Six arm sockets meet in the hub of a multirotor, and this piece ties their undersides together. From the hub's axis, with +y to the nose, the sockets lie every 60 degrees from +x, each with a flat underside and 3.1 mm holes at radii 112, 122 and 132. At full thrust each pulls outward with 715 N. Below are twelve M3 threads, 96 mm out along each arm's direction and 33 to either side. Two M3 posts for the battery connector stand at (±20, 86). A 138 mm round circuit board must lift out through the middle together with that connector, joined to it by two thick wires at (±6.5, 86). The hub's wall is at radius 146. It is dry inside; 60 are made a year.

Six equal outward pulls become hoop tension, so a flat ring suits the job. With arms at 60 degrees the hoop force equals one pull, 715 N. I cut it from 1.5 mm 6061-T6 by laser; the narrowest part between arms is 40 mm wide, which gives 715 / 60 = 12 MPa before bending.

The bore has a radius of 78 mm, so the board passes with 9 mm all round. A notch 28 mm wide runs from the bore to y = 94: board, wires and connector then come out as one, with nothing unsoldered.

The outside reaches 141 mm at the arms to take the outer holes. Between arms it is hollowed to 118 to save mass, except at the nose. There the notch has already taken the inner edge, and the full outline leaves 47 mm of metal.

The rivet holes are drilled in a jig, since they set the arms' directions. Screw holes are 3.4 mm, corners are rounded by 5, and the ring is brushed and anodised.

CAD program (build123d, mm):

```python
"""Inner ring."""

from math import cos, radians, sin
from build123d import *

CUT = Mode.SUBTRACT
CLEAR = {2.2: 2.5, 2.5: 2.9, 3: 3.4, 4: 4.5}  # screw size: clearance hole
RIVET_HOLE = 3.1


def polar(radius, angle):
    return radius * cos(radians(angle)), radius * sin(radians(angle))


def circle_of(radius, count, start=0):
    return [polar(radius, start + 360 * k / count) for k in range(count)]


ARM_COUNT = 6
BEARINGS = [360 // ARM_COUNT * k for k in range(ARM_COUNT)]
RIB_SIDE = 33
BRACKET_R = 96
FRAME_RIVET_R = (112, 122, 132)
RING_T = 1.5
RING_IN = 78
RING_OUT = 141
RING_EDGE = 118
RING_SCALLOP = 160
RING_ROUND = 5
FEED_NOTCH_W = 28
FEED_NOTCH_Y = 94
MAIN_Y = 86
MAIN_EAR = 20
ARMS = [Rot(0, 0, a) for a in BEARINGS]
BRACKET_XY = [tuple((arm * Pos(BRACKET_R, side * RIB_SIDE)).position)[:2] for arm in ARMS for side in (-1, 1)]
FRAME_RIVET_XY = [polar(r, a) for a in BEARINGS for r in FRAME_RIVET_R]
MAIN_XY = [(-MAIN_EAR, MAIN_Y), (MAIN_EAR, MAIN_Y)]

with BuildPart() as ring:
    with BuildSketch() as plan:
        Circle(RING_OUT)
        with Locations(*circle_of(RING_EDGE + RING_SCALLOP, ARM_COUNT, 90)[1:]):  # hollow from arm to arm, but not behind the notch for the battery wires
            Circle(RING_SCALLOP, mode=CUT)
        Circle(RING_IN, mode=CUT)
        with Locations((0, FEED_NOTCH_Y / 2)):
            Rectangle(FEED_NOTCH_W, FEED_NOTCH_Y, mode=CUT)
        fillet(plan.vertices().filter_by(lambda v: abs(v.Y) > 1), RING_ROUND)
        for places, d in ((FRAME_RIVET_XY, RIVET_HOLE), (BRACKET_XY + MAIN_XY, CLEAR[3])):
            with Locations(*places):
                Circle(d / 2, mode=CUT)
    extrude(amount=RING_T)

result = ring.part
```
